Strapped round the wearer's thigh, this cuff ties the leg to a walking frame and passes on side thrusts of up to about 150 N. From its pivot on the frame, it turns on a sleeve of 10 mm diameter and lies between the frame's bracket and a plate of 24 x 92 x 3 mm, riveted to it with two 4 mm rivets 76 mm apart; the sleeve leaves 6.8 mm for cuff and plate together. On the thigh's side of the plate stand the sleeve's flange, 16 mm across and 1 mm thick, and on it the head of an M6 screw, 10.5 mm across and 3.3 mm high. A 30 mm strap with a buckle closes it on the side away from the frame, round a thigh of about 500 mm. It gets wet with rain and sweat, and 120 are made a year.

A thigh changes shape as it works, so I want a shell that gives a little yet keeps its curve: 4 mm sole leather, cut flat and formed wet. That needs only a simple form, which suits 120 a year. Rain and sweat would soften it again and let the curve go, so once it is formed and dry it must be waxed right through.

With the 3 mm plate the stack is 7 mm in a 6.8 mm space. The leather is pressed by 0.2, enough friction to keep the cuff from flapping while it still swivels. The hole for the sleeve is 10.3 mm.

At the plate the cuff is 108 mm high. Forward, a flap bends through 106° at 48 mm radius and ends in a straight 46 mm for the buckle. Behind, a longer arm bends through 165° at 80 mm radius and narrows to 66 mm. Its inside is about 395 mm long, and its lining adds some 17 mm to the way round the thigh, so the strap bridges the last 120 mm or so.

Without a lining the plate would lie bare against the thigh, with the screw's head 4.3 mm above it. If that head took all 150 N, it would press with 1.7 MPa. The lining is a piece of its own, and I ask its designer for 10 mm closed-cell foam faced with cloth, 100 mm wide and as high as the cuff, with a recess 3 mm deep for the plate and an 18 mm hole for flange and head, through which the screw is driven. The head then lies nearly 3 mm below the lining's face. Seen from the side, that curved face is about 85 x 100 mm, so 150 N spread evenly would be about 18 kPa on the skin. But the leather gives and the plate doesn't, so more of the thrust falls on the foam over the plate: at worst all of it, on 24 x 92 mm less the hole, which is 77 kPa. The foam must be firm enough to give less than a quarter under those 77 kPa: the 7 mm over the plate then stays above 5.2 mm, and the head still lies about 1 mm deep.

The lining is sewn in along its edges once the plate is riveted, because glue won't hold on waxed leather. Above and below, its cloth is turned over the cuff's edge, so that the seam doesn't squeeze the foam at the plate's ends, which lie only 8 mm inside.

The model, in build123d:

```python
"""Thigh cuff."""

import math
from collections import namedtuple
from functools import cache
from build123d import *

CUFF_T = 4
CUFF_FLAT = 30
CUFF_R = 80
CUFF_REAR = 165
CUFF_FLAP_R, CUFF_FLAP, CUFF_TIP = 48, 106, 46
CUFF_SLEEVE = (6.2, 10)
CUFF_RIVET_PITCH = 76
RIVET_D = 4
Z = Vector(0, 0, 1)
REAMER_SHORT = 0.5  # of a blind hole's depth
Bore = namedtuple("Bore", "at along d depth kind pitch thread sink blind")
Strip = namedtuple("Strip", "t edge bends holes k", defaults=((), (), 0.5))


def grid(centre, dx, dy):
    return sorted({(centre[0] + i * dx / 2, centre[1] + j * dy / 2) for i in (-1, 1) for j in (-1, 1)})


def lathe_section(*points):
    """The half section (diameter, z) of a turned piece."""
    return Face(Wire.make_polygon([(d / 2, 0, z) for d, z in points]))


def drilled(at, along, d, depth, blind=False, sink=0):
    return Bore(Vector(at), Vector(along), d, depth, "drill", 0, 0, sink, blind)


def pilot(hole):
    """The drill that makes a hole, or that goes before its tap or reamer."""
    return round({"drill": hole.d, "tap": hole.d - hole.pitch + 0.01, "ream": hole.d - 0.2}[hole.kind], 1)


def cut_holes(holes):
    """Drills, taps and reams the piece that is being built; blind holes end in the drill's point."""
    for hole in holes:
        mouth = [(hole.sink, 0), (hole.d, (hole.sink - hole.d) / 2)] if hole.sink else [(hole.d, 0)]
        full = hole.depth if not hole.blind or hole.kind == "drill" else hole.thread or hole.depth - REAMER_SHORT
        foot = [(pilot(hole), full), (pilot(hole), hole.depth)] if full < hole.depth else []
        tip = hole.depth + hole.blind * pilot(hole) / 2 / math.tan(math.radians(59))
        plane = Plane(hole.at, z_dir=hole.along)
        revolve(plane.location * lathe_section((0, 0), *mouth, (hole.d, full), *foot, (0, tip)), Axis(hole.at, hole.along), mode=Mode.SUBTRACT)


def allowance(strip, angle, r):
    return math.radians(abs(angle)) * (r + strip.k * strip.t)


def strip_edges(strip, u):
    """The two edges of a flat strip at u."""
    for a, b in zip(strip.edge, strip.edge[1:]):
        if u <= b[0] + 1e-6:
            return [p + (q - p) * (u - a[0]) / (b[0] - a[0]) for p, q in zip(a[1:], b[1:])]


def fold(strip, at=Location()):
    """Adds a bent strip to the piece that is being built, and gives the frame of its last flat. It starts along x and is t thick along z.
    edge: stations (u, low, high) of the flat; bends: (u where it starts, angle, inner radius); holes: (u, v, d) in the flats."""
    done = strip.edge[0][0]
    for start, angle, r in [*strip.bends, (strip.edge[-1][0], 0, 0)]:
        if start - done > 1e-6:
            rows = [(u, *strip_edges(strip, u)) for u in (done, *[e[0] for e in strip.edge if done + 1e-6 < e[0] < start - 1e-6], start)]
            rim = Wire.make_polygon([(u, low) for u, low, _ in rows] + [(u, high) for u, low, high in rows[::-1] if high - low > 1e-6])
            flat = Face(rim, [Wire.make_circle(d / 2, Plane((u, v, 0))) for u, v, d in strip.holes if done < u < start])
            extrude(at * flat, strip.t, dir=Plane(at).z_dir)
        if angle:
            done, height = start + allowance(strip, angle, r), strip.t + r if angle > 0 else -r
            turn = lambda part: Pos(start, 0, height) * Rot(0, -angle * part, 0) * Pos(-start, 0, -height)
            across = lambda low, high: Face(Wire.make_polygon([(start, low, 0), (start, high, 0), (start, high, strip.t), (start, low, strip.t)]))
            stations = [start, *[e[0] for e in strip.edge if start + 1e-6 < e[0] < done - 1e-6], done]
            for a, b in zip(stations, stations[1:]):
                parts = [(u, (u - start) / (done - start)) for u in (a + (b - a) * k / 8 for k in range(9))]
                sections = [at * turn(part) * across(*strip_edges(strip, u)) for u, part in parts]
                if strip_edges(strip, a) == strip_edges(strip, b):
                    revolve(sections[0], Axis((start, 0, height), (0, -angle, 0)).located(at), abs(angle) * (b - a) / (done - start))
                else:
                    loft(sections)
            at = at * turn(1) * Pos(start - done, 0, 0)
    return at


def band(t, width, *runs, holes=()):
    """A strip of one width from runs that are lengths, or bends (angle, inner radius)."""
    u, bends = 0, []
    for run in runs:
        if isinstance(run, tuple):
            bends.append((u, *run))
        u += allowance(Strip(t, ()), *run) if isinstance(run, tuple) else run
    return Strip(t, [(0, -width / 2, width / 2), (u, -width / 2, width / 2)], bends, holes)


CUFF_FRONT = band(CUFF_T, 0, CUFF_FLAT / 2, (CUFF_FLAP, CUFF_FLAP_R), CUFF_TIP)
CUFF_FRONT = CUFF_FRONT._replace(edge=[(0, -54, 54), (CUFF_FRONT.edge[-1][0] - CUFF_TIP, -54, 54), (CUFF_FRONT.edge[-1][0] - 8, -44, 44), (CUFF_FRONT.edge[-1][0], -32, 32)])
CUFF_BACK = band(CUFF_T, 0, CUFF_FLAT / 2, (CUFF_REAR, CUFF_R))
CUFF_BACK = CUFF_BACK._replace(edge=[(0, -54, 54), (CUFF_FLAT / 2, -54, 54), (70, -33, 33), (CUFF_BACK.edge[-1][0], -33, 33)])
CUFF_RIVETS = grid((0, 0), 0, CUFF_RIVET_PITCH)
CUFF_HOLES = [(0, 0, CUFF_SLEEVE[1] + 0.3), *[(x, y, RIVET_D + 0.1) for x, y in CUFF_RIVETS]]


@cache
def make_thigh_cuff():
    """The leather alone: its foam lining, which covers plate and screw, is a piece of its own and is sewn in."""
    with BuildPart() as cuff:
        fold(CUFF_FRONT)
        fold(CUFF_BACK, Rot(0, 0, 180))
        cut_holes([drilled((x, y, 0), Z, d, CUFF_T) for x, y, d in CUFF_HOLES])
    return cuff.part


result = make_thigh_cuff()
```
